The motor-side end of a slide's table needs an end piece that brings the dust band back down onto the body. Measure x outward from the table's end face, y from its middle and z from the machine bed. The table is 64 mm wide, with its face at z = 40, which nothing may pass. It offers M3 threads at y = ±26.5, z = 34.5.

The band, 23 wide and 0.1 thick, leaves the table at z = 31 and must lie on the body at z = 30. The body's shoulders are at z = 28 beyond y = ±24. A loose cover plate, 39 wide and at z = 37.6 to 38.6, must not slide out of the table's end. Two stop buffers, 6.5 mm across at y = ±17, z = 33.8, have to reach the table's metal. Their carrier is then 12.5 mm away, and comes 3 mm closer in an overrun. 3,000 a year, in dust.

The band rubs past this piece on every stroke, so it is moulded in acetal. Moulding also gives the hollow, ribs and windows without machining.

It is a cap 9 mm long, hollow toward the table, with a 2 mm front wall. The lower edge of that wall stands about 0.3 mm above the band and keeps it down on the body. Three ribs, 8 mm apart, lie over the band where it descends. The hollow stops at z = 37.6, so the solid top above it shuts in the cover plate. The top is at 39.8, just under the table's face.

Two arched windows, 8 mm wide and open below, let the buffers through with 0.75 mm each side, so stop loads go into the table and not the plastic. In a full overrun the carrier comes to 12.5 - 3 = 9.5 mm from the table. A cap of that length would just meet it, and a slightly long cap or a softer buffer would let the carrier strike the plastic. At 9 mm, with the hollow 7 mm deep behind the front wall, the cap leaves 0.5 mm.

Both M3 heads sit in recesses. Walls lean 1° for the mould.

CAD program (CadQuery, mm):

```python
"""Home band holder. The band holder toward the motor, which lets the stop bolts through."""

from math import radians, tan
import cadquery as cq

WIDTH = 64
TABLE_TOP = 40
HALF = WIDTH / 2
CLEAR = {3: 3.4, 4: 4.5, 5: 5.5}
CROWN_Y = 14
SHOULDER_Y = 24
SHOULDER_Z = 28
DRAFT = 1
TABLE_GAP = 1
TABLE_MID_Z = 34.5
PLATE_Z = 37.6
YOKE_TOP = 25.5
HOLDER_L, HOLDER_R, HOLDER_BLEND, HOLDER_WALL, HOLDER_ROOM_Y, HOLDER_SCREW_Y = 9, 1.5, 1.2, 2, 21.5, 26.5  # the length clears the buffers' carrier by 0.5 in a full overrun
HOLDER_SEAT_D, HOLDER_SEAT_X, HOLDER_RIB, HOLDER_RIB_PITCH = 6.5, 4.5, 1.2, 8
WIPER_Z = 30.3
STOP_Y = 17
STOP_WINDOW = 8


def symmetric(half):
    """An outline from its right half."""
    return cq.Sketch().polygon(half + [(-u, v) for u, v in reversed(half)] + half[:1])


def band_holder_room():
    """The hollow in which the band comes down, open toward the table and the body."""
    mouth = symmetric([(HOLDER_ROOM_Y, YOKE_TOP), (HOLDER_ROOM_Y, PLATE_Z)]).vertices(">Y").fillet(1)
    return cq.Workplane("YZ").placeSketch(mouth).extrude(HOLDER_L - HOLDER_WALL, taper=DRAFT)


def band_holder_rib():
    top = PLATE_Z + 0.5
    height = PLATE_Z - WIPER_Z
    return (
        cq.Workplane("YZ")
        .moveTo(0, top - (height - 0.5) / 2)
        .rect(HOLDER_RIB - 0.2, height - 0.5)
        .workplane(offset=HOLDER_L - HOLDER_WALL)
        .moveTo(0, top - height / 2)
        .rect(HOLDER_RIB, height)
        .loft(ruled=True)
    )


def screw_holes():
    """The screws' clearance holes with their drafted head seats."""
    seat_r = HOLDER_SEAT_D / 2
    floor_r = seat_r - (HOLDER_L - HOLDER_SEAT_X) * tan(radians(DRAFT))
    return (
        cq.Workplane("XY", origin=(0, HOLDER_SCREW_Y, TABLE_MID_Z))
        .polyline([
            (0, 0),
            (0, CLEAR[3] / 2),
            (HOLDER_SEAT_X, CLEAR[3] / 2),
            (HOLDER_SEAT_X, floor_r),
            (HOLDER_L, seat_r),
            (HOLDER_L, 0),
        ])
        .close()
        .revolve(360, (0, 0, 0), (1, 0, 0))
        .mirror("XZ", union=True)
    )


def make_band_holder():
    section = symmetric([
        (CROWN_Y + 4, WIPER_Z),
        (SHOULDER_Y, SHOULDER_Z + TABLE_GAP),
        (HALF, SHOULDER_Z + TABLE_GAP),
        (HALF, TABLE_TOP - 0.2),
    ]).vertices(">X or <X").fillet(HOLDER_R)
    rib = band_holder_rib()
    holder = (
        cq.Workplane("YZ")
        .placeSketch(section)
        .extrude(HOLDER_L, taper=DRAFT)
        .faces(">X")
        .edges()
        .fillet(HOLDER_BLEND)
        .cut(band_holder_room())
    )
    for y in (-HOLDER_RIB_PITCH, 0, HOLDER_RIB_PITCH):  # ribs that guide the band
        holder = holder.union(rib.translate((0, y, 0)))
    return holder.cut(screw_holes())


def stop_windows():
    """Two arches, open toward the body."""
    arch = symmetric([(STOP_WINDOW / 2, YOKE_TOP), (STOP_WINDOW / 2, PLATE_Z - 0.15)]).vertices(">Y").fillet(3)
    return (
        cq.Workplane("YZ", origin=(HOLDER_L - HOLDER_WALL, STOP_Y, 0))
        .placeSketch(arch)
        .extrude(HOLDER_WALL, taper=DRAFT)
        .mirror("XZ", union=True)
    )


result = make_band_holder().cut(stop_windows())
```
